When our patient table tilts, a gap opens between its pedestal and the covers above. Design the half apron that closes it. Two make a table, split along the middle, so 600 a year.

Heights are from the floor; the tilt axis lies across the table at 785 mm, and the table tilts 17° each way. The pedestal's rim is at 740 mm. Inside, it opens to 262 mm sideways and to 429 mm endways, or 434 mm at the split, with corners of about 137 mm radius.

The apron moves with the tilting part, whose covers start at 742 mm. It hangs from a bracket 200 mm long, bonded to its inside 254 mm from the middle plane, from 723 mm upward. Inside the pedestal a fixed bracket, also 200 mm long, reaches up to 626 mm right beside the rim's side wall. All these heights are for the table 232 mm above its lowest. Pedestal and apron sink with it over the base's fixed skirt, 774 × 459 mm, whose top stays at 372 mm.

Fingers must not find a changing gap.

The end walls are part of a dish turned about the tilt axis. Tilting then slides the surface along itself, so at the rising end its gap to the rim stays at 5 mm at every angle. The sinking end dips below the rim, which then faces the covers above. These lean inward from 795 mm, so the gap there opens to about 47 mm at full tilt and closes again as the table levels: at that end fingers do find a changing gap. The covers must carry the same dish on, up to about 870 mm at the ends. The dish's radius is about 427 mm at the side and 431 at the split, and the side wall is flat, 257 mm from the middle.

At full tilt the lower edge of one end rises by about 122.5 mm. At the ends it is therefore at 607 mm, which still leaves about 10.5 mm below the rim. The upper edge stops at 741.4 mm, just under the covers.

Along the side, that depth would strike the fixed bracket. The lower edge there rises toward the middle in a rounded arch, to about 712 mm.

The skirt is not cleared at every height. At full tilt the sinking end reaches down to 500 mm. With the table at its lowest that becomes 268 mm, 104 mm below the skirt's top, and the apron would strike it; level, it clears the skirt by 3 mm. A shorter apron is no cure: it can lose only about 10 mm before its rising end leaves the rim. The controller's designer is therefore asked for a limit that keeps the table level at its lowest, and lets the tilt grow in step with the height, to the full 17° from 120 mm higher. That is 7.1 mm of height for each degree, while the apron's edge sinks by at most 6.9 mm, so the 3 mm never shrink. The same limit must stop a tilted table on its way down. This has to be settled before the part is made.

The part is 3 mm ABS, pressure-formed in a hollow tool and routed. A full dish has the same curve above and below its axis, so each forming yields two aprons.

The model below shows only the apron, drawn to suit both neighbours: the continued dish is asked of the covers' designer, and the limit on the tilt of the controller's. Until the table has both, the changing gap at the sinking end and the strike on the skirt remain.

The part in FreeCAD (millimetres):

```python
"""Tilt apron. A dish about the tilt axis, so that its gap to the pedestal's rim stays the same; each formed dish gives two aprons."""

import math
import FreeCAD as App
import Part
from FreeCAD import Vector

THIN_WALL = 3
SEAM_GAP = 0.6
TILT = 17
PIVOT_Z = 785
SHOULDER_SIZE = (852, 514, 132)
SHOULDER_BOTTOM = 742
PEDESTAL_HALF = (432, 265)
PEDESTAL_TOP = 740
PEDESTAL_DRAFT = 1
APRON_CROTCH = 728  # where the sides of the arch in its lower edge would meet, before rounding; the arch clears the fixed bracket in the pedestal
APRON_GAP, APRON_LAP, APRON_NOTCH = 5, 9, 300  # the apron runs so far inside the pedestal's rim, reaches at least so far under it at full tilt, and has its arch so far to each side of the middle
X = Vector(1, 0, 0)
Y = Vector(0, 1, 0)


def sin(angle): return math.sin(math.radians(angle))


def cos(angle): return math.cos(math.radians(angle))


def tan(angle): return math.tan(math.radians(angle))


def path(points, radii):
    """Straights through the points, joined by arcs."""
    points, runs = [Vector(*p) for p in points], []
    for k, (p, r) in enumerate(zip(points, radii)):
        if r:
            a = (points[k - 1] - p).normalize()
            b = (points[(k + 1) % len(points)] - p).normalize()
            half = a.getAngle(b) / 2
            reach = r / math.tan(half)
            middle = (a + b).normalize() * (r / math.sin(half) - r)
            runs.append((p + a * reach, p + middle, p + b * reach))
        else:
            runs.append((p,))
    edges = []
    for k, run in enumerate(runs):
        if len(run) == 3:
            edges.append(Part.Arc(*run).toShape())
        after = runs[(k + 1) % len(runs)][0]
        if (after - run[-1]).Length > 1e-6:
            edges.append(Part.LineSegment(run[-1], after).toShape())
    return Part.Wire(edges)


def outline(points):
    """A face from corners (x, y) or (x, y, radius)."""
    return Part.Face(path([(p[0], p[1], 0) for p in points], [p[2] if len(p) > 2 else 0 for p in points]))


APRON_HALF = PEDESTAL_HALF[1] - THIN_WALL - APRON_GAP
APRON_BOTTOM = round(PIVOT_Z - (PEDESTAL_HALF[0] * sin(TILT) + (PIVOT_Z - PEDESTAL_TOP) * cos(TILT) + APRON_LAP))
APRON_CUT = [(-APRON_NOTCH, APRON_BOTTOM - 20), (APRON_NOTCH, APRON_BOTTOM - 20), (APRON_NOTCH, APRON_BOTTOM, 20), (0, APRON_CROTCH, 200), (-APRON_NOTCH, APRON_BOTTOM, 20)]


def radius(y):
    return math.hypot(PEDESTAL_HALF[0] + (PEDESTAL_HALF[1] - y) * tan(PEDESTAL_DRAFT) - THIN_WALL - APRON_GAP, PIVOT_Z - PEDESTAL_TOP)


def dish(wall):
    profile = outline([(0, -30), (radius(-30) - wall, -30), (radius(APRON_HALF) - wall, APRON_HALF - wall, SHOULDER_SIZE[2] - wall), (0, APRON_HALF - wall)])
    pivot = Vector(0, 0, PIVOT_Z)
    return profile.translated(pivot).revolve(pivot, Y, 360)


top = SHOULDER_BOTTOM - SEAM_GAP
piece = dish(0).cut(dish(THIN_WALL))
piece = piece.common(Part.makeBox(1000, 500 - SEAM_GAP / 2, top - APRON_BOTTOM, Vector(-500, SEAM_GAP / 2, APRON_BOTTOM)))
arch = outline(APRON_CUT).rotated(Vector(0, 0, 0), X, 90).extrude(Y * 300)
piece = piece.cut(arch)

result = piece.removeSplitter()
Part.show(result)
```
